All the thrust of an actuator's ball screw, 1,200 N either way, passes from two bearings through this piece into the housing. With the housing's inner shoulder as zero and rearward positive, the housing has a 45 mm seat from there, an M46 x 1 thread from 6.5 to 14 and its end face at 14, and ahead of zero a 40 mm bore; the bearings, 28 mm outside, stand from 0 to 16, and a ring threaded M32 x 1 clamps them from behind, ending at 22. A drive box on the end face centres on it with a 37 mm bore but must not be loaded by it. Ahead of the bearings a 17 mm shaft turns as far forward as -17, and a bumper 31.8 mm outside and 3 mm thick must meet the piston at -19; 4,000 a year.

The bearings, the housing seat and the box's centring must be concentric, so they are turned in one chucking, in 6061-T6.

A collar of 44.94 mm sits against the housing's shoulder and takes the pull; the M46 x 1 thread behind it takes the push. The collar goes in through the housing's thread, which may be as narrow as 44.92 mm inside and would then stop it by 0.02 mm. So the housing's designer is asked to bore it to between 45.00 and 45.15 mm there before the thread is cut, which is still within the thread's usual 6H tolerance; the collar then passes with at least 0.06 mm to spare, and keeps its close fit in the seat. The thread ends at 13.7 mm, 0.3 mm short of the end face, so the drive box stays unloaded. A 36.94 mm pilot goes on to 22 mm and centres the box.

The bearings seat in a 28 mm bore against a ledge with a 24 mm hole, which clears the shaft by 3.5 mm. The M32 x 1 thread behind leaves a wall of about 2.5 mm in the pilot.

A 39 mm tail reaches forward to -17.5 and holds the bumper in a recess 1.5 mm deep, so the piston meets the bumper 2 mm before its nut could reach the shaft. Four slots, 4 mm wide, in the rear end take a castle socket.

The part in build123d (millimetres):

```python
"""Bearing holder.

Z points rearward from the front end of the tail; the housing's inner shoulder is at z = 17.5.
Names that end in _y are stations from the housing's front face.
"""

from build123d import *

stroke = 500
overrun = 2
lead_in = 0.5
body_l = 626
seat_d = 45
rear_seat_l = 14
ring_y = 2.75
ring_t = 1.75
holder_thread = 46
rear_thread_y = 618.5
seat_play = 0.06
cover_y = ring_y + ring_t
cover_tail_d = 39
lip_l = 1.5
seal_l = 4
bush_d, bush_l = 32, 20  # the rod's bushing, outside and length; the bumper's recess has the same diameter
bush_y = cover_y + lip_l + seal_l
bumper_t = 3
bumper_sunk = 1.5
front_bumper_y = bush_y + bush_l
relief_l = 2
piston_y = front_bumper_y + bumper_t + overrun + stroke
piston_l = 56
rear_bumper_y = piston_y + piston_l + overrun
holder_y = rear_bumper_y + bumper_t - bumper_sunk
bearing_y = body_l - rear_seat_l
bearing_d = 28
bearing_w = 8
locknut_y = bearing_y + 2 * bearing_w
pilot_d, pilot_l, holder_bore = 37, 8, 24
holder_sunk, holder_slot_w, holder_slot_l = 0.3, 4, 2  # the thread's rear end stays clear of the box; four slots take a castle socket
clamp_thread = 32


def turned(*outline):
    """Half section (diameter, z) for a revolve about Z."""
    with BuildSketch(Plane.XZ) as half:
        Polygon(*[(d / 2, z) for d, z in outline], align=None)
    return half.sketch


def thread_root(d):
    """Diameter of the relief and of the starting chamfer of a thread of 1 mm pitch."""
    return d - 1.4


holder_l = body_l + pilot_l - holder_y
holder_flange, holder_step = bearing_y - holder_y, body_l - holder_sunk - holder_y
holder_thread_at, holder_neck = locknut_y - holder_y + 1.5, rear_thread_y + 0.5 - holder_y


def holder_outside():
    d, pilot, root = seat_d - seat_play, pilot_d - seat_play, thread_root(holder_thread)
    return [(cover_tail_d - 2, 0), (cover_tail_d, 1), (cover_tail_d, holder_flange), (d - 2 * lead_in, holder_flange), (d, holder_flange + lead_in),
            (d, holder_neck - relief_l), (root, holder_neck - relief_l + lead_in), (root, holder_neck), (holder_thread, holder_neck + 1.2),
            (holder_thread, holder_step - 0.7), (root, holder_step), (pilot, holder_step), (pilot, holder_l - lead_in), (pilot - 2 * lead_in, holder_l)]


mouth = holder_thread_at - relief_l
with BuildPart() as holder:
    revolve(turned(*holder_outside(), (clamp_thread, holder_l), (clamp_thread, holder_thread_at), (clamp_thread + 0.3, holder_thread_at),
                   (clamp_thread + 0.3, mouth), (bearing_d + 0.6, mouth), (bearing_d, mouth - 0.3), (bearing_d, holder_flange), (holder_bore, holder_flange),
                   (holder_bore, bumper_sunk), (bush_d, bumper_sunk), (bush_d, 0.3), (bush_d + 0.6, 0)), Axis.Z)
    with Locations((0, 0, holder_l)), PolarLocations(pilot_d / 2, 4):
        Box(8, holder_slot_w, 2 * holder_slot_l, mode=Mode.SUBTRACT)

result = holder.part
```
